This part covers two neighbouring rotors of an 80 g quadcopter from above and along their outer side, and turns aside walls, furniture and a flat hand.

Datum: midway between the shafts, at the centre height of the lower rims. Angles run from straight sideways, positive toward the guard's closed end.

- The shafts are 120 mm apart.
- It mounts on two lower rims: round bars 2.0 mm thick, 52.3 mm from each shaft, running from −41° to 93°.
- Ribs join these rims from below at −34°, 26° and 86°.
- The blades sweep 46 mm radius and stay below the datum height.
- Room: 250 mm wide, 25 mm high.
- It comes off upward by hand, without tools, many times.
- It is airborne and in the rotors' inflow: keep it light and open.
- 60,000 a year.

It must be light, open and springy, and survive repeated clipping: a lattice of round ribs, moulded in polypropylene in one piece.

A 2.0 mm rim follows both rotors and dips inward between them. Over each shaft stands a dome of two rings and six spokes, of which three run on down to the rim. The spokes are only 1.3 mm thick, to save weight and block little air. Cross bars and braces tie the domes together. Round ribs let the mould part through their middles.

Ten forks straddle the lower rims. Each leg reaches 0.3 mm under the bar and presses lightly on its side. They stand beside the ribs at −34°, 26° and 86°, never on them. The barbs stand 0.24 mm into the gap between the legs, small enough to be stripped from the mould, but only where the legs have room to spread. So the cores between the legs must first rise 4 mm with the guard, until the legs are clear of the cavity; then the ejectors push it off them.

A lug inside the rim at each rotor gives a thumb something to lift. The price of the lightness is that a hard push can bend the domes toward the blades.

CAD program (FreeCAD, mm):

```python
"""Top guard."""

import math

import FreeCAD as App
import Part
from FreeCAD import Vector

TRACK = 120  # between left and right rotors
DRAFT = 1
RIM_R = 52.5
RIM_D = 2.0
RIM_END = -48
RIM_WAIST = 40.7
RING_R, RING_Z, RING_D, SMALL_RING_R, APEX_Z = 32.5, 12.7, 1.45, 12.8, 16.3
SPOKE_D, SPOKE_FIRST, KNOTS = 1.3, 25.5, (2.5, 1.9)
BAR_Y, BRACE_X = 8.3, 24.3
CLIP_ANGLES, CLIP_SPAN, CLIP_T = (79.5, 32, 20, -28, -39.5), 5.5, 0.8
CLIP_CATCH, CLIP_GRIP = 0.3, 0.06  # each leg reaches under the lower rim and presses on its side
THUMB_ANGLE, THUMB_L, THUMB_W, THUMB_T = 37, 10, 1.8, 1.2
UNDER_RIM_R = 52.3

ORIGIN, X, Z = Vector(0, 0, 0), Vector(1, 0, 0), Vector(0, 0, 1)


def both_sides(half):
    return [*half, *[(-x, y) for x, y in reversed(half) if x]]


def polar(r, angle):
    return r * math.cos(math.radians(angle)), r * math.sin(math.radians(angle))


def pin(d, z0, z1, at=(0, 0)):
    """A boss of diameter d at z0, narrowing toward z1."""
    height = z1 - z0
    return Part.makeCone(d / 2, d / 2 - height * math.tan(math.radians(DRAFT)), height, Vector(*at, z0))


def pair(part):
    return [part, part.mirror(ORIGIN, X)]


def at_rotors(part, angle=0):
    """The part turned about the right rotor, and its mirror image at the left one."""
    right, left = pair(part)
    return [
        right.rotated(ORIGIN, Z, angle).translated(Vector(TRACK / 2, 0, 0)),
        left.rotated(ORIGIN, Z, -angle).translated(Vector(-TRACK / 2, 0, 0)),
    ]


def arc(start, middle, end):
    return Part.Arc(start, middle, end).toShape()


def tangent_arc(start, way, end):
    """An arc that leaves start along way."""
    chord = end - start
    bisector = Vector(way).normalize() + Vector(chord).normalize()
    middle = start + bisector * (chord.dot(chord) / (2 * bisector.dot(chord)))
    return arc(start, middle, end)


def round_section(d, centre, way):
    """A circle across way, with its seam on top."""
    up = Z - way * way.z
    circle = Part.makeCircle(d / 2)
    circle.Placement = App.Placement(centre, App.Rotation(up, way.cross(up), way, "ZXY"))
    return Part.Wire([circle])


def rib(edges, d):
    """A round rib along a run of lines and arcs."""
    first = edges[0]
    start, way = first.valueAt(first.FirstParameter), first.tangentAt(first.FirstParameter)
    return Part.Wire(edges).makePipeShell([round_section(d, start, way)], True, False)


def dome_z(r):
    crown = (RING_R**2 + (APEX_Z - RING_Z) ** 2) / (2 * (APEX_Z - RING_Z))
    return APEX_Z - crown + math.sqrt(crown**2 - r**2)


def spoke_path(start=0):
    """The dome's line in the XZ plane: a flat crown out to the large ring, and a steeper arc down to the rim."""
    crown = arc(*[Vector(r, 0, dome_z(r)) for r in (start, RING_R / 2, RING_R)])
    end = crown.LastParameter
    return crown, tangent_arc(crown.valueAt(end), crown.tangentAt(end), Vector(RIM_R, 0, 0))


def waist_radius():
    """The hollow arc of the rim between the two domes."""
    return ((TRACK / 2) ** 2 + RIM_WAIST**2 - RIM_R**2) / (2 * (RIM_R - RIM_WAIST))


def bar_reach():
    return TRACK / 2 - math.sqrt(RING_R**2 - BAR_Y**2)


def bridge_paths():
    """Centre lines of the two cross bars, the middle rib's two parts and the brace at +x."""
    x, y = polar(RING_R, SPOKE_FIRST + 120)
    knot, waist = Vector(TRACK / 2 + x, -y, RING_Z), waist_radius()
    reach = bar_reach()
    foot = Vector(BRACE_X, math.sqrt(waist**2 - BRACE_X**2) - waist - RIM_WAIST, 0)
    start = Vector(0, knot.y, RING_Z)
    brace_way = Vector(foot.x - knot.x, foot.y - knot.y, 0).normalize() + Vector(0, 0, -0.1)
    return (
        Part.makeLine(Vector(-reach, BAR_Y, RING_Z), Vector(reach, BAR_Y, RING_Z)),
        Part.makeLine(Vector(-knot.x, knot.y, RING_Z), knot),
        Part.makeLine(Vector(0, BAR_Y, RING_Z), start),
        tangent_arc(start, Vector(0, -1, 0), Vector(0, -RIM_WAIST, 0)),
        tangent_arc(knot, brace_way, foot),
    )


def rim_clip():
    """A fork on the rim along +x: its two legs straddle the lower rim and catch below it."""
    inner, barb, centre = RIM_D / 2 - CLIP_GRIP, RIM_D / 2 - CLIP_CATCH, -RIM_D
    outer = inner + CLIP_T + 0.1
    half = [
        (outer - 0.5, 0.6), (outer, 0), (outer - 0.15, -3.9), (inner + 0.05, -3.9),
        (barb, centre - 1.1), (barb, centre - 0.75), (inner, centre - 0.35), (inner - 0.03, -1.2), (0.55, -0.85),
    ]
    points = [Vector(UNDER_RIM_R + x, 0, z) for x, z in both_sides(half)]
    profile = Part.Face(Part.makePolygon(points + points[:1]))
    return profile.rotated(ORIGIN, Z, -CLIP_SPAN / 2).revolve(ORIGIN, Z, CLIP_SPAN)


def thumb_lug():
    """Inside the rim along +x; a thumb under it lifts the forks off."""
    root, half, z = RIM_R - 0.4, THUMB_L / 2, -THUMB_T / 2 + 0.15
    low, high = Vector(root, -half, z), Vector(root, half, z)
    edge = arc(low, Vector(RIM_R - RIM_D / 2 - THUMB_W, 0, z), high)
    return Part.Face(Part.Wire([edge, Part.makeLine(high, low)])).extrude(Vector(0, 0, THUMB_T))


def ring(r, z, d):
    return Part.Face(round_section(d, Vector(r, 0, z), Vector(0, -1, 0))).revolve(ORIGIN, Z, 360)


def rim_path():
    waist = waist_radius()
    meet = 180 - math.degrees(math.atan2(RIM_WAIST + waist, TRACK / 2))
    end, middle, join = [
        Vector(TRACK / 2, 0, 0) + Vector(*polar(RIM_R, -angle), 0) for angle in (RIM_END, SPOKE_FIRST, meet)
    ]
    other = lambda point: Vector(-point.x, point.y, 0)
    return [
        arc(end, middle, join),
        arc(join, Vector(0, -RIM_WAIST, 0), other(join)),
        arc(other(join), other(middle), other(end)),
    ]


def make_top_guard():
    """From the middle between its two domes, at the centre height of its own rim, 2.0 above the brief's datum; the closed side is -y."""
    crown, fall = spoke_path(1.35)
    long_spoke, short_spoke = rib([crown, fall], SPOKE_D), rib([crown], SPOKE_D)
    short_bar, long_bar, middle, nose, brace = bridge_paths()

    dome = ring(RING_R, RING_Z, RING_D).fuse([
        ring(SMALL_RING_R, dome_z(SMALL_RING_R), RING_D),
        pin(3.1, APEX_Z - 0.8, APEX_Z + 0.8),
    ])
    dome = dome.fuse([
        (long_spoke if k < 2 else short_spoke).rotated(ORIGIN, Z, -SPOKE_FIRST - 60 * k) for k in range(-1, 5)
    ])
    dome = dome.fuse([  # ejector pads at the cross bars
        pin(d, RING_Z - 0.8, RING_Z + 0.8, at)
        for d, at in zip(KNOTS, (polar(RING_R, -SPOKE_FIRST - 120), (bar_reach() - TRACK / 2, BAR_Y)))
    ])

    guard = rib(rim_path(), RIM_D)
    guard = guard.fuse([clip for angle in CLIP_ANGLES for clip in at_rotors(rim_clip(), -angle)])
    guard = guard.fuse(at_rotors(thumb_lug(), -THUMB_ANGLE))
    guard = guard.fuse(at_rotors(dome))
    guard = guard.fuse([rib([short_bar], SPOKE_D), rib([long_bar], SPOKE_D)])
    guard = guard.fuse([rib([middle, nose], SPOKE_D - 0.1), *pair(rib([brace], SPOKE_D - 0.1))])
    return guard.removeSplitter()


result = make_top_guard()
Part.show(result)
```
